Installers lift our air shower off its skid by four eye bolts, pulling straight up. Each bolt screws into a steel socket in a top corner of the cabin, and I need the piece that leads the pull from that socket into the two walls of the corner.

Measure from the inner faces of the walls and down from the cabin's top. The walls are 1.2 mm sheet at right angles, with a 3 mm radius inside the corner. The socket is a round bar, 25 mm across, with its axis 15.5 mm from both walls; it reaches from 1 to 56 mm down. The roof sheet's flange covers the top 20 mm of one wall, so stay below it.

Assume that only two of the four bolts carry the cabin: 2,800 N on one socket. 800 a year.

A round bar would touch each thin wall along a single line. An angle between them gives the bar two thick faces, and spreads its pull along the walls. It is DC01, laser cut, folded, and powder coated after welding.

The thickness is the gap to be filled: 15.5 - 12.5 = 3 mm. The bar then touches both legs while the legs lie on the walls.

Each leg is 35 mm wide. The bar ends 28 mm from the corner, so 7 mm of leg stays clear beside it for the weld to the wall.

The angle starts 21 mm down, just under the roof's flange, and is 100 mm long. It holds the bar over 35 mm, and carries on well below it. Shared by both walls, the pull makes 2,800 / (2 x 100 x 1.2) = 12 MPa of shear in the sheet. The length also steadies the bar's offset: 2,800 x 15.5 / 100 = 434 N top and bottom, if one wall took it all.

The model, in build123d:

```python
"""Lifting angle. The walls' inner faces are x = 0 and y = 0; z = 0 is the angle's top edge, 21 mm below the cabin's top."""

from build123d import *

LIFT_LEG, LIFT_T, LIFT_L = 35, 3, 100  # the angle that leads each socket's load into both walls


def folded(points, t):
    """A folded sheet seen end on. The points run along one face with the metal on their left; a third number is an inside radius other than t."""
    face = [Vector(point[0], point[1]) for point in points]
    ways = [(b - a).normalized() for a, b in zip(face, face[1:])]
    lefts = [Vector(-way.Y, way.X) for way in ways]
    mitres = [lefts[0], *((a + b) / (1 + a.dot(b)) for a, b in zip(lefts, lefts[1:])), lefts[-1]]
    other = [point + mitre * t for point, mitre in zip(face, mitres)]
    radii = [point[2] if len(point) > 2 else t for point in points[1:-1]]
    turns_left = [a.cross(b).Z > 0 for a, b in zip(ways, ways[1:])]
    with BuildSketch(mode=Mode.PRIVATE) as sketch:
        with BuildLine():
            FilletPolyline(*face, radius=[r + t if left else r for r, left in zip(radii, turns_left)])
            FilletPolyline(*other, radius=[r if left else r + t for r, left in zip(radii, turns_left)])
            Line(face[0], other[0])
            Line(face[-1], other[-1])
        make_face()
    return sketch.sketch


def angle(foot, leg, t):
    """An L with its heel at the origin."""
    return folded([(0, leg), (0, 0), (foot, 0)], t)


def layer(sketch, low, high, mode=Mode.ADD):
    """Extrudes a sketch from one height to another."""
    extrude(Plane.XY.offset(low) * sketch, high - low, dir=(0, 0, 1), mode=mode)


with BuildPart() as bracket:
    layer(angle(LIFT_LEG, LIFT_LEG, LIFT_T), -LIFT_L, 0)

result = bracket.part
```
